- Holds and shields the tilting camera at the nose of a racing quadcopter, between two plates 35 mm apart. The upper one has a notch for the lens, 24.4 wide and open forward of y 12.5.
- Datum: lower plate's upper face, midway between the two front posts; y rearward, z up, mm.
- Posts: 5 diameter, at x ±17, y 0. The housing goes on from above and must come off again.
- Camera: case 26 square, 8 ahead of its pivot and 5 behind; lens 14 across, reaching 22.5 from the pivot. Pivot axis at y 12, z 14.
- On each side of the case: a pivot nub, 5 diameter and 1.9 long, and a rounded pip 1.4 high, 9 below and 3 behind the pivot when level.
- Tilt: 5 to 50° upward, by hand, in steps of 15° or less, with stops.
- Camera weighs 12 g; 6 g acceleration, about 0.7 N.
- Lead leaves at the rear.
- Outdoors, knocks; 300 a year.

Tilting by hand and staying put call for a spring detent, and the housing's own side walls can be the spring. PA12 flexes well, and powder printing forms the inner notches without a mould.

Each wall is 2.5 mm thick and slit free at its front edge and foot, so it hangs from the roof as a cheek 14.5 mm wide. Four V notches, at 5, 20, 35 and 50°, take the pip. Between notches it pushes the cheek out by 1.2 mm over a length of about 23 mm: 3 × 2.5 × 1.2 / (2 × 23²) = 0.9% strain, more at the slit's end, so that needs a wear test.

Ramps inside guide the nubs to their seats, reamed to 5.03 mm. The curved front has a scalloped slot that stops the lens at both ends. Its scallops are 16 mm wide: they clear the lens by 1 mm at the sides in each of the four positions, and the cusps between them leave 0.5 mm as the lens passes. At 15.2 mm wide they would leave only 0.1 mm at the cusps. Powder printing doesn't hold that, so the lens could catch on them.

Two slit columns spring onto the posts with 4.9 mm lands, relieved between them. The back is open for the lead.

The model, in FreeCAD:

```python
"""Camera housing. The origin lies 72 mm behind the brief's datum, so the front posts stand at y -72; x and z are the same."""

import FreeCAD as App
import Part
from FreeCAD import Vector
from math import atan2, cos, degrees, hypot, pi, radians, sin, tan

SIDES = (-1, 1)
BODY_W = 42
POST_X, POST_ROWS = 17, (-72, -30.5, 30.5, 72)
POSTS = [(side * POST_X, y) for y in POST_ROWS for side in SIDES]
POST_D = 5
EAR_Y = -77.5
EAR_R = 4.4
PIVOT_Y, PIVOT_H = -60, 14
TILTS = (5, 20, 35, 50)  # the four notches; the camera sits in the last
CASE_W = 26
NUB_D = 5
NUB_L = 1.9
PIP_AT = (-9, -3)
LENS_D = 14
LENS_FRONT = 22.5
HOOD_R, HOOD_Y, HOOD_H, HOOD_BACK, HOOD_EDGE_R = 20.7, -59, 12.4, -52, 1  # the front's arc and its centre
FRONT_WALL, HOUSING_WALL, HOUSING_ROOM, HOUSING_H = 1.8, 2.5, 26.4, 33.3
HOOD_RIB = (2.5, 4.3)  # across the hood's back, between the roots of the cheeks
COLUMN_D, COLUMN_SLIT, COLUMN_SLIT_TURN = 8.6, 1.2, 50
COLUMN_BORE, COLUMN_RELIEF, COLUMN_LAND = POST_D - 0.1, POST_D + 0.4, 6  # each slit column springs onto its standoff at both ends
SCALLOP_W, SCALLOP_L = LENS_D + 2, LENS_D + 0.4  # the width leaves 0.5 a side at the cusps between scallops
CHEEK_Y, CHEEK_ROOT, CHEEK_FOOT, CHEEK_SLIT = -66.5, 28, 1, 0.9  # front edge, heights of its ends
NOTCH_DEPTH, NOTCH_FLANK, NOTCH_L = 1, 40, 4  # the pip bends each cheek 0.3 in a notch and 1.2 on a crest
NUB_SEAT, NUB_CATCH, NUB_RAMP = NUB_D + 0.03, 1.2, 9  # reamed in line


def polygon(points):
    """A face with these corners."""
    return Part.Face(Part.makePolygon([*points, points[0]]))


def extrude_both(face, reach):
    """The face extruded by the vector reach, both ways."""
    return face.translated(reach * -1).extrude(reach * 2)


def hood_profile(inset):
    """The housing's front, seen from the side: upright at the foot, then an arc that runs back under the top plate."""
    radius = HOOD_R - inset
    top, front = HOOD_H + radius, HOOD_Y - radius
    line = Part.makePolygon([Vector(0, y, z) for y, z in ((HOOD_Y, top), (HOOD_BACK, top), (HOOD_BACK, 0), (front, 0), (front, HOOD_H))])
    middle = Vector(0, HOOD_Y - radius * cos(pi / 4), HOOD_H + radius * sin(pi / 4))
    arc = Part.Arc(Vector(0, front, HOOD_H), middle, Vector(0, HOOD_Y, top)).toShape()
    return Part.Face(Part.Wire([*line.Edges, arc]))


def turn_x(angle):
    return App.Placement(Vector(0, 0, 0), App.Rotation(Vector(1, 0, 0), angle))


def sight(tilt):
    """The camera's line of sight, from its pivot, in the housing."""
    return App.Placement(Vector(0, PIVOT_Y, PIVOT_H), App.Rotation(Vector(1, 0, 0), 90 - tilt))


outside, room = hood_profile(0), hood_profile(FRONT_WALL)
columns, inner, nub_end = POSTS[:2], HOUSING_ROOM / 2, CASE_W / 2 + NUB_L
ear_lead = POST_ROWS[0] - EAR_Y - EAR_R
pip_r, pip_turn = hypot(*PIP_AT), degrees(atan2(*PIP_AT))

# points away from the pivot along y
flank = NOTCH_DEPTH / tan(radians(NOTCH_FLANK))
notch = polygon([Vector(x, pip_r, z) for x, z in (
    (inner, -flank), (inner + NOTCH_DEPTH, 0), (inner, flank),
    (-inner, flank), (-inner - NOTCH_DEPTH, 0), (-inner, -flank))])
notch = extrude_both(notch, Vector(0, NOTCH_L / 2, 0))

half = [(0, 0), (COLUMN_RELIEF / 2 + 0.2, 0), (COLUMN_BORE / 2, 0.8), (COLUMN_BORE / 2, COLUMN_LAND), (COLUMN_RELIEF / 2, COLUMN_LAND + 1)]
bore = polygon([Vector(r, 0, z) for r, z in half + [(r, HOUSING_H - z) for r, z in reversed(half)]])
bore = bore.revolve(Vector(0, 0, 0), Vector(0, 0, 1), 360)

housing = extrude_both(outside, Vector(inner + HOUSING_WALL, 0, 0))
housing = housing.makeFillet(HOOD_EDGE_R, [
    e for e in housing.Edges
    if abs(e.CenterOfMass.x) > inner and e.CenterOfMass.y < HOOD_BACK - 0.1 and e.CenterOfMass.z > 0.1])

column_r = COLUMN_D / 2
for x, y in columns:
    front = y - ear_lead
    outline = Part.Wire([
        Part.Arc(Vector(x + column_r, y, 0), Vector(x, y + column_r, 0), Vector(x - column_r, y, 0)).toShape(),
        Part.LineSegment(Vector(x - column_r, y, 0), Vector(x - column_r, front, 0)).toShape(),
        Part.Arc(Vector(x - column_r, front, 0), Vector(x, front - column_r, 0), Vector(x + column_r, front, 0)).toShape(),
        Part.LineSegment(Vector(x + column_r, front, 0), Vector(x + column_r, y, 0)).toShape(),
    ])
    housing = housing.fuse(Part.Face(outline).extrude(Vector(0, 0, HOUSING_H)))
housing = housing.removeSplitter()
housing = housing.cut(extrude_both(room, Vector(inner, 0, 0)))
rib = Part.makeBox(HOUSING_ROOM, *HOOD_RIB, Vector(-inner, HOOD_BACK - HOOD_RIB[0], HOOD_H + HOOD_R - HOOD_RIB[1]))
housing = housing.fuse(rib).removeSplitter()

# frees the cheeks from the columns and the deck
slit_front, slit_top, foot_back = CHEEK_Y - CHEEK_SLIT, CHEEK_ROOT - CHEEK_SLIT / 2, HOOD_BACK + CHEEK_SLIT / 2
line = Part.makePolygon([Vector(0, y, z) for y, z in (
    (CHEEK_Y, slit_top), (CHEEK_Y, CHEEK_FOOT), (foot_back, CHEEK_FOOT),
    (foot_back, 0), (slit_front, 0), (slit_front, slit_top))])
arc = Part.Arc(Vector(0, slit_front, slit_top), Vector(0, CHEEK_Y - CHEEK_SLIT / 2, CHEEK_ROOT), Vector(0, CHEEK_Y, slit_top)).toShape()
housing = housing.cut(extrude_both(Part.Face(Part.Wire([*line.Edges, arc])), Vector(BODY_W / 2, 0, 0)))

relief = Part.makeBox(COLUMN_D, COLUMN_SLIT, HOUSING_H, Vector(0, -COLUMN_SLIT / 2, 0))
for side, (x, y) in zip(SIDES, columns):  # relief cuts, so that the standoffs can be withdrawn
    place = App.Placement(Vector(x, y, 0), App.Rotation(Vector(0, 0, 1), 90 - side * COLUMN_SLIT_TURN)).toMatrix()
    housing = housing.cut(bore.transformed(place))
    housing = housing.cut(relief.transformed(place))

for tilt in TILTS:  # overlapping bores make the scalloped slot, whose ends are the stops
    start = pi / 2 if tilt < TILTS[-1] else 3 * pi / 2  # each outline starts inside the neighbouring bore
    ellipse = Part.Ellipse(Vector(0, 0, 0), SCALLOP_W / 2, SCALLOP_L / 2).toShape(start, start + 2 * pi)
    scallop = Part.Face(Part.Wire([ellipse])).extrude(Vector(0, 0, LENS_FRONT + HOUSING_WALL))
    housing = housing.cut(scallop.transformed(sight(tilt).toMatrix()))

for tilt in TILTS:
    housing = housing.cut(notch.transformed((sight(tilt) * turn_x(90 - pip_turn)).toMatrix()))

housing = housing.cut(Part.makeCylinder(NUB_SEAT / 2, BODY_W, Vector(-BODY_W / 2, PIVOT_Y, PIVOT_H), Vector(1, 0, 0)))

# ramps along which the nubs spread the cheeks and click in
ramp = [(nub_end - NUB_CATCH, 0), (nub_end - NUB_CATCH, NUB_D / 2 + 0.5), (nub_end + 0.1, NUB_RAMP), (nub_end + 0.1, 2 * NUB_RAMP)]
ramps = polygon([Vector(x, y, 0) for x, y in ramp + [(-x, y) for x, y in reversed(ramp)]])
ramps = extrude_both(ramps, Vector(0, 0, NUB_D / 2 + 0.2))
housing = housing.cut(ramps.transformed((sight(TILTS[-1]) * turn_x(-90)).toMatrix()))

result = housing.removeSplitter()
Part.show(result)
```
